- Needed: 200,000 a year of the bar that backs the type of a date stamp. Four endless type bands slide round it whenever the date is set.
- Datum: middle of the face behind the type; x along the line of print, z up.
- Bands: characters 4 mm high, spread from x = -13.25 to 11.45. The printing pad is 5.2 mm long, with a flexible hinge 1 mm long at each end that has to bend round the bar. The runs then rise, leaning 13.5 degrees outward. Total pull 19 N upward.
- Setting wheels above: keep below z = 9.
- Legs: two, of 0.8 mm steel, between x = ±15.2 and ±16.0. Their 5 mm wide shoulders press down at z = 0.8. A central tab 1.2 mm wide reaches z = -0.64 and will be spread underneath.
- Load: 40 N upward from the paper at each print, 150 N in a hard blow.
- Room: x within ±20.

This is a short beam, loaded from below by the type and held at two legs. It is a channel of 0.8 mm DC01 strip from a progressive die, nickel-chrome plated so that the bands slide.

The floor has 4.4 mm of flat behind the 4 mm characters. Rounded corners of 1.2 mm bring the width to 6.8 mm, which puts them under the hinges. Flanges 4.3 mm high stand inside the loops. At 150 N the middle sees about 705 N mm / 6.4 mm³ = 110 MPa; a flat strip would see about 970.

The flanges end 0.4 mm short of the legs. That keeps the flat neck short. The type lies 0.9 mm left of centre, so the left leg takes 79 N: 79 N x 0.8 mm / 0.47 mm³ = 134 MPa, before the bands' pull. The neck and slots are the weak spot, and the blow leaves no margin there.

The slots are 1.4 mm wide, 0.1 mm clear of the tab on each side. They run out through the end bends, and upturned lugs tie the strips beside them together.

CAD program (CadQuery, mm):

```python
"""Bridge. Origin: the middle of the face that backs the type."""

from math import cos, radians, sin

import cadquery as cq

SHEET, BEND_R = 0.8, 0.4
BEND_OUT = BEND_R + SHEET
FRAME_W = 32
CORNER_R = 0.4
TAB_W = 1.2
BRIDGE_W = 6.8  # its corners lie under the hinges of the printing pad
FLOOR_W = BRIDGE_W - 2 * BEND_OUT
FLANGE_L, FLANGE_H, FLANGE_R = 29.6, 4.3, 1
LUG_H, LUG_ANGLE = 3, 85
TAB_PLAY = 0.1  # a side


def channel(plane, width, height, angle=90):
    """Section of a strip whose two ends are bent up; its underside lies on y = 0."""
    floor = width / 2 - BEND_OUT
    end = radians(angle)

    def point(radius, turn, length=0):
        return (
            floor + radius * sin(turn) + length * cos(turn),
            BEND_OUT - radius * cos(turn) + length * sin(turn),
        )

    return (
        cq.Workplane(plane)
        .lineTo(floor, 0)
        .threePointArc(point(BEND_OUT, end / 2), point(BEND_OUT, end))
        .lineTo(*point(BEND_OUT, end, height - BEND_OUT))
        .lineTo(*point(BEND_R, end, height - BEND_OUT))
        .lineTo(*point(BEND_R, end))
        .threePointArc(point(BEND_R, end / 2), (floor, SHEET))
        .lineTo(0, SHEET)
        .mirrorY()
    )


lugs = (
    channel("XZ", FRAME_W + 2 * BEND_OUT, LUG_H, LUG_ANGLE)
    .extrude(FLOOR_W / 2, both=True)
    .edges("not |Y")
    .edges(">Z")
    .fillet(CORNER_R)
)
flanges = (
    channel("YZ", BRIDGE_W, FLANGE_H)
    .extrude(FLANGE_L / 2, both=True)
    .edges("|Y")
    .edges(">Z")
    .fillet(FLANGE_R)
)

# The slots for the legs' tabs run on through the lugs' bends
slot_l = 2 * (SHEET + BEND_OUT)
slots = (
    cq.Workplane("XY")
    .rarray(FRAME_W - 2 * (SHEET + TAB_PLAY) + slot_l, 1, 2, 1)
    .rect(slot_l, TAB_W + 2 * TAB_PLAY)
    .extrude(BEND_OUT)
)

result = lugs.union(flanges).cut(slots)
```
